Covers the right half of the controller well on top of a truck's body. Datum: centreline (right positive), outer face of the front wall, top of the walls.

- Front wall: M6 threads at x 110 and 330, 75 below the top.
- Rear wall: its rear face is 362 back. A plastic hood begins at 365, 1 above the wall, so no screws can go in there.
- The left half ends at x −37. A joining strip under it, its top 11 above the walls, has M6 threads at x −21, 55 and 275 back.
- Right: a side cover at x 437. A roof post stands at x 417 to 437, from 105 to 255 back, with cables behind it to 279.
- The lid must come off with post and roof in place.
- Fuses sit at x 338, 80 back, and should be reachable without removing it.
- Dust and splashes; 200 a year.

The roof post decides the outline. A hole round it would trap the lid until the roof came off, so there is a notch, open to the right edge, that also clears the cables. The lid is lifted along the post, then moved 25 mm to the left to come free. Behind the post the notch leaves 24 × 21 mm open round the cables, which would let in dust and splashes. A block of closed-cell foam rubber, 26 × 23 mm and 20 mm high, slit for the cables, is pressed in there once the lid is on, and pulled out before the lid is lifted.

It is 2 mm DC01 sheet, laser-cut, bent and powder-coated, 471.5 mm wide. The front lip hangs 108 mm down over the wall and takes two M6 screws. The other two go down into the joining strip. At the rear, where the hood is in the way, the edge is only turned down 12.5 mm. It ends 0.5 mm above the wall, closes the gap there and stiffens the sheet without a screw. Its bend is 2 mm inside: the front bend's 10 mm would leave only 0.5 mm straight here, which slips into the die. With 2 mm, 8.5 mm stays straight, and a 12 mm die holds the edge. The left half's designer is asked for the same 2 mm at the rear, so that the two line up at the joint.

A 120 mm round hole at x 325, 80 back, lets a hand reach the fuses. That is a stock grommet size, so a rubber plug closes it against dust.

The part in FreeCAD (millimetres):

```python
"""Service lid, drawn from the truck's origin: the front wall's outer face lies at y = 975, the top of the walls at z = 1200."""

import math
import FreeCAD as App
import Part
from FreeCAD import Vector

CLEAR = {3: 3.4, 4: 4.5, 5: 5.5, 6: 6.6, 8: 9, 10: 11, 12: 13.5, 16: 17.5}
BODY_HALF = 440
BODY_FRONT = 975
BODY_TOP = 1200
SKIN_T = 3
INNER_HALF = BODY_HALF - SKIN_T
BULKHEAD_Y = (1325, 1337)
DIVIDER_X = (-36, -30)
DASH_T, DASH_TOP, DASH_LIP_Z = 2, 1213, 1105
DASH_SCREWS = [(x, 1125) for x in (-330, -110)] + [(x, 1125) for x in (110, 330)]
DASH_SEAM_X = DIVIDER_X[0]
DASH_STRIP_SCREWS = [(DASH_SEAM_X + x, y) for x in (-15, 15) for y in (1030, 1250)]
POST_WAY = ((1231, 1254), 1155)
ACCESS_AT = (325, 1055)
ACCESS_D = 120
POST_T = 20
POST_Y = (1080, 1230)
POST_IN = INNER_HALF - POST_T


def outline(corners, x):
    """A right-angled polygon in y and z as a face; a corner's third number is its radius."""
    points = [Vector(x, c[0], c[1]) for c in corners]
    edges, ends = [], []
    for i, point in enumerate(points):
        radius = corners[i][2]
        back = (points[i - 1] - point).normalize()
        onward = (points[(i + 1) % len(points)] - point).normalize()
        ends.append((point + back * radius, point + onward * radius))
    for i, (start, end) in enumerate(ends):
        radius = corners[i][2]
        if radius:
            middle = points[i] + (start + end - points[i] * 2) * (1 - math.sqrt(0.5))
            edges.append(Part.Arc(start, middle, end).toShape())
        edges.append(Part.LineSegment(end, ends[(i + 1) % len(ends)][0]).toShape())
    return Part.Face(Part.Wire(edges))


DASH_FRONT, DASH_REAR, DASH_Z = (BODY_FRONT - DASH_T, BODY_FRONT), (BULKHEAD_Y[1], BULKHEAD_Y[1] + DASH_T), (DASH_TOP - DASH_T, DASH_TOP)


def dash_half():
    """The lid of the controllers' well from the seam to one side, notched round its post."""
    span = (DASH_SEAM_X + 1, INNER_HALF - 0.5)
    own = lambda points: [point for point in points if span[0] < point[0] < span[1]]
    rear, front = 2, 10  # tight at the rear, so that a die holds the low edge
    profile = outline([
        (DASH_REAR[1], BODY_TOP + 0.5, 0),
        (DASH_REAR[1], DASH_Z[1], rear + DASH_T),
        (DASH_FRONT[0], DASH_Z[1], front + DASH_T),
        (DASH_FRONT[0], DASH_LIP_Z, 0),
        (DASH_FRONT[1], DASH_LIP_Z, 0),
        (DASH_FRONT[1], DASH_Z[0], front),
        (DASH_REAR[0], DASH_Z[0], rear),
        (DASH_REAR[0], BODY_TOP + 0.5, 0),
    ], span[0])
    sheet = profile.extrude(Vector(span[1] - span[0], 0, 0))

    notch_x, notch_y = POST_IN - 1, POST_Y[0] - 1
    cuts = [Part.makeBox(BODY_HALF - notch_x, POST_WAY[0][1] - notch_y, DASH_T, Vector(notch_x, notch_y, DASH_Z[0]))]  # slit foam rubber fills it behind the post
    cuts += [Part.makeCylinder(CLEAR[6] / 2, DASH_T, Vector(x, DASH_FRONT[0], z), Vector(0, 1, 0)) for x, z in own(DASH_SCREWS)]
    cuts += [Part.makeCylinder(CLEAR[6] / 2, DASH_T, Vector(x, y, DASH_Z[0])) for x, y in own(DASH_STRIP_SCREWS)]
    return sheet.cut(cuts)


def make_service_lid():
    access = Part.makeCylinder(ACCESS_D / 2, DASH_T, Vector(*ACCESS_AT, DASH_Z[0]))  # a hand reaches the fuses
    return dash_half().cut(access).removeSplitter()


result = make_service_lid()
Part.show(result)
```
